Two studs under a removable heated block locate it and lock it down; we need 4,000 a year. Heights are from the block's underside.

Above: an M4 thread, 6 deep, in the block. Below: a heating plate 4 thick, with a seat 8.0 across at its lower face that widens upwards at 10° per side. One stud's seat is round; the other's is a slot, 9.0 long in line with the two studs, so that a cold block goes onto a hot plate. Directly under it slides a 1.5 mm steel plate, whose edge is sprung towards the stud's axis with 16 N. With no block on, the edge rests 2.1 from the axis. Locked, it should bear 2.8 from it. The release moves it out to 4.3. There is room down to −14.

The slide must clamp the block down with about 60 N per stud and not be driven back by shaking. One stud may take the block's whole side pull, 120 N. Pushing the block on should itself open the slide. Expect 105 °C, grease, ethanol, and the block standing on its studs on the bench.

Everything here is round and must run true, so the stud is turned in one chucking from 303 stainless, which machines well and stands ethanol.

From the top down: an M4 thread with a relief, then a 10° cone 9.39 mm across that fills the plate's round seat to within 0.01 mm all round and takes the side pull. Below it a 3.6 mm neck gives the slide room.

The head's upper face slopes at 15°. Without friction, the slide's 16 N becomes 16 / tan 15° = 60 N downwards, and a smaller lift can't push the slide back against its spring. The head is 7.6 mm across. It passes the 8 mm seat, and the slide's edge clears it by 0.5 mm when released.

The long 16° nose ends under 2 mm in radius, just inside the resting edge at 2.1, so a block put on true wedges the slide open. Pushing alone doesn't always do it: the tip's flat is 1.5 mm in radius and enters up to 0.6 mm off centre, but the seat lets the stud stray 4.7 − 3.0 = 1.7 mm towards the edge as the tip gets there. It can then land on the slide, and the block must be shifted or put on with the release held; at 4.3 the edge clears the tip even then. To meet the need, the nose must be fuller above and more pointed below: 3.5 mm in radius at −9, then a straight cone to 0.6 at −13. The stud can then stray only 4.7 − 3.5 = 1.2 mm, and 1.2 + 0.6 = 1.8 keeps the tip inside the edge at 2.1. This cone, of 36°, needs a firmer push: 16 × tan 36° = 12 N per stud before friction. The stud ends at −13. A 2 mm cross hole through the cone takes a tommy bar for tightening.

CAD program (build123d, mm):

```python
"""Latch stud."""

import math
from build123d import *

PLATE_T = 4
STUD_HOLE = 8
STUD_TAPER = 10
STUD_MOUTH = STUD_HOLE + 2 * PLATE_T * math.tan(math.radians(STUD_TAPER))
STUD_HEAD, STUD_NECK, STUD_THREAD, STUD_L, TOMMY_Z, WEDGE, LEAD_CONE = 7.6, 3.6, 6, 13, -1.4, 15, 16
LATCH_T = 1.5
CATCH_R = 2.8


def stud_profile():
    """Radius and height from the thread's end to the tip: seat cone, neck, the wedge that pulls the block down, and lead cone."""
    def tan(angle):
        return math.tan(math.radians(angle))

    seat, head, neck, catch = STUD_MOUTH / 2 - 0.01, STUD_HEAD / 2, STUD_NECK / 2, -PLATE_T - LATCH_T
    waist, land = seat - 2.8 * tan(STUD_TAPER), catch - 0.7
    nose = head - (land + STUD_L - 0.5) * tan(LEAD_CONE)
    return [(1.6, STUD_THREAD), (2, STUD_THREAD - 0.4), (2, 1.5), (1.5, 1.5), (1.5, 0), (seat, 0), (waist, -2.8), (waist - 1, -3.8), (neck, -3.8),
            *[(r, catch + (CATCH_R - r) * tan(WEDGE)) for r in (neck, head)], (head, land), (nose, 0.5 - STUD_L), (nose - 0.5, -STUD_L)]


with BuildPart() as stud:
    with BuildSketch(Plane.XZ):
        Polygon((0, -STUD_L), *stud_profile()[::-1], (0, STUD_THREAD), align=None)
    revolve(axis=Axis.Z)
    with Locations(Location((0, 0, TOMMY_Z), (0, 90, 0))):
        Cylinder(1, 2 * STUD_MOUTH, mode=Mode.SUBTRACT)  # for a tommy bar

result = stud.part
```
